- Presses a razor blade against its holder in a machine that slits plastic film. The operator changes blades often.
- Blade: 38 × 19 × 0.3, with a 4.2 hole in its middle. The cutting edge lies 9.5 from the hole's centre, and its ground slope begins at 8.
- Holder: a flat face with an M4 thread, 15 deep. On the nearest side the face ends 7.2 from the thread's axis.
- An M4 cap screw, 12 long with a head of 7, holds the stack.
- Film runs over a roller 16 from the screw's axis; nothing but the blade may touch it.
- Worst load: blunt blades catch the film, and its 273 N hang on five of them, 55 N each, up to 21 from the screw.
- 150 a year.

The screw's 7 mm head alone would bear on a narrow ring round the blade's 4.2 hole, and leave the rest of a blade 0.3 thick free to bend. A stiff disc spreads the pressure.

It is 16 across and 3 thick, turned off C45 bar and blackened, with a 4.5 hole. The rim ends at 8, where the blade's ground slope begins, and stays 1.5 behind the cutting edge. Chamfers of 0.5 bring the pressing face to 7.5 in radius, only 0.3 more than the holder backs on its nearest side. The disc also keeps 8 mm from the film.

Tightened with 2 N m, the screw presses with 2 / (0.2 × 0.004) = 2.5 kN. Friction against the holder alone then resists about 0.15 × 2500 × 0.0053 = 2 N m, against 55 × 0.021 = 1.2 N m from the film. The screw still has 8.7 mm of thread in the holder.

CAD program (build123d, mm):

```python
"""Blade clamp."""

import math
from build123d import *

CLEAR = {4: 4.5, 5: 5.5, 6: 6.6, 8: 9, 10: 11, 12: 13.5, 16: 17.5, 20: 22}  # ISO 273


def outline(points):
    """A closed sketch through (x, y) or (x, y, corner radius)."""
    marks = []
    for before, here, after in zip(points[-1:] + points[:-1], points, points[1:] + points[:1]):
        at = Vector(*here[:2])
        if len(here) == 2:
            marks.append([at])
            continue
        a, b = (Vector(*before[:2]) - at).normalized(), (Vector(*after[:2]) - at).normalized()
        half = math.acos(a.dot(b)) / 2
        leg = here[2] / math.tan(half)
        marks.append([at + a * leg, at + (a + b).normalized() * (here[2] / math.sin(half) - here[2]), at + b * leg])
    with BuildSketch() as sketch:
        with BuildLine():
            for mark, following in zip(marks, marks[1:] + marks[:1]):
                if len(mark) == 3:
                    ThreePointArc(*mark)
                if (mark[-1] - following[0]).length > 1e-6:
                    Line(mark[-1], following[0])
        make_face()
    return sketch.sketch


def half_section(points):
    """(r, z) points, to revolve about z."""
    return Plane.XZ * outline(points)


def stepped(start, *steps, bore=0, edge=1):
    """Half section of a turned piece from z = start: each step is (diameter, end), both ends chamfered."""
    points, z = [], start
    for d, end in steps:
        points += [(d / 2, z), (d / 2, end)]
        z = end
    if edge:
        points = [(points[0][0] - edge, start), (points[0][0], start + edge), *points[1:-1], (points[-1][0], z - edge), (points[-1][0] - edge, z)]
    return half_section([(bore / 2, start), *points, (bore / 2, z)])


outer = 16
bore = CLEAR[4]
z = (0, 3)
edge = 0.5

with BuildPart() as ring:
    revolve(stepped(z[0], (outer, z[1]), bore=bore, edge=edge), Axis.Z)

result = ring.part
```
